- A child presses this key to run the program on a ball-shaped toy. 60,000 a year.
- Heights are radii from the ball's centre, on the key's own axis, in mm.
- Key panel: outer face at 59.3. It has a 9.0 round hole, crossed by two slots 18 long and 1.8 wide at right angles. Round the hole its underside is a seat at 55.5, 11.6 across.
- Cap under the panel: a 12 mm hole with crossed slots 2.4 wide.
- Silicone dome below: flat top 6 across, at 46.8 when free. It must be pressed in by 0.25 at rest, so the key doesn't rattle, and by 0.65 more to work the switch.
- The key must not turn or come out, and must be easy to find by touch.

The panel's crossed slots suggest the shape: a round head of 8.6 mm with four spokes, 17.6 mm over their ends and 1.4 mm wide. That leaves 0.2 mm a side, and the spokes stop it turning without any other key.

The face follows the ball at a radius of 59.6 mm, 0.3 mm proud of the panel, so a finger finds it. Underneath, a 10.8 mm flange, 1.2 mm thick, bears on the seat at 55.5 and keeps the key in.

A 3 mm stem ends at 46.55, which presses the dome in by the 0.25 mm asked for. The head is hollow round the stem, with a 1.6 mm top. But the stem is 3.2 mm thick where it meets that top, twice the top's own thickness, so as drawn the middle of the face sinks as it cools. Before the mould is cut, the stem must become a cross of two ribs, 3 mm across and 0.9 mm thick where they meet the top.

I mould it in polycarbonate, which keeps the thin spokes tough. The gate goes on the end of a spoke, below the panel's surface, where its mark is hidden.

The part in FreeCAD (millimetres):

```python
"""Start key."""

import math
import FreeCAD as App
import Part
from FreeCAD import Vector

THIN = 1.6
DRAFT, FINE = 1, 0.6  # degrees, in the hollow, and on the head, spokes and stem
GAP = 0.2  # a side, round keys and windows
KEY_TOP = 59.6
START_D, SPOKE_L, SPOKE_W = 8.6, 17.6, 1.4
KEY_SEAT, KEY_FLANGE, KEY_LIP, KEY_WALL, KEY_STEM = 55.5, 1.2, 1.1, 1.3, 3
KEY_PRELOAD = 0.25
TOP_Z = 42  # foot of the silicone dome
DOME_H = 4.8
STEM_END = DOME_H - KEY_PRELOAD


def slope(degrees):
    return math.tan(math.radians(degrees))


def globe(radius):
    """A ball about the origin, with its poles on the x axis and its seam at the bottom."""
    return Part.makeSphere(radius).rotated(Vector(0, 0, 0), Vector(0, 1, 0), 90)


def post(z0, z1, d, degrees=0):
    """A boss, pin or hole: d across at z0, widening by the draft toward z1."""
    length = abs(z1 - z0)
    base, axis = Vector(0, 0, z0), Vector(0, 0, z1 - z0)
    if degrees:
        return Part.makeCone(d / 2, d / 2 + length * slope(degrees), length, base, axis)
    return Part.makeCylinder(d / 2, length, base, axis)


def spoke(top_z, foot_z, w, h, degrees, turn=0):
    """A bar with round ends: w by h at its top, widening by the draft toward its foot."""
    length = top_z - foot_z
    r_top = h / 2
    r_foot = r_top + length * slope(degrees)
    x = w / 2 - r_top  # centre of the round ends
    profile = Part.makePolygon([
        Vector(-x, -r_foot, foot_z),
        Vector(-x, r_foot, foot_z),
        Vector(-x, r_top, top_z),
        Vector(-x, -r_top, top_z),
        Vector(-x, -r_foot, foot_z),
    ])
    bar = Part.Face(profile).extrude(Vector(2 * x, 0, 0))
    half = Part.makeCone(r_foot, r_top, length, Vector(0, 0, 0), Vector(0, 0, 1), 180)
    ends = []
    for side, angle in ((x, -90), (-x, 90)):
        end = half.rotated(Vector(0, 0, 0), Vector(0, 0, 1), angle)
        ends.append(end.translated(Vector(side, 0, foot_z)))
    body = bar.multiFuse(ends).removeSplitter()
    return body.rotated(Vector(0, 0, 0), Vector(0, 0, 1), turn)


d = START_D
top = KEY_TOP
stem_end = TOP_Z + STEM_END
face = top + 0.2

key = post(face, TOP_Z, d, FINE)
key = key.multiFuse([spoke(face, TOP_Z, SPOKE_L, SPOKE_W, FINE, turn) for turn in (0, 90)])
key = key.removeSplitter().common(globe(top))

flange = post(face, TOP_Z, d + 2 * KEY_LIP).common(globe(KEY_SEAT))
key = key.fuse(flange).removeSplitter()
key = key.cut(globe(KEY_SEAT - KEY_FLANGE))

hollow = post(face, TOP_Z, d - 2 * KEY_WALL - GAP, DRAFT).common(globe(top - THIN))
key = key.cut(hollow)

stem = post(stem_end, face, KEY_STEM, FINE).common(globe(top - THIN / 2))
key = key.fuse(stem).removeSplitter()

result = key
Part.show(result)
```
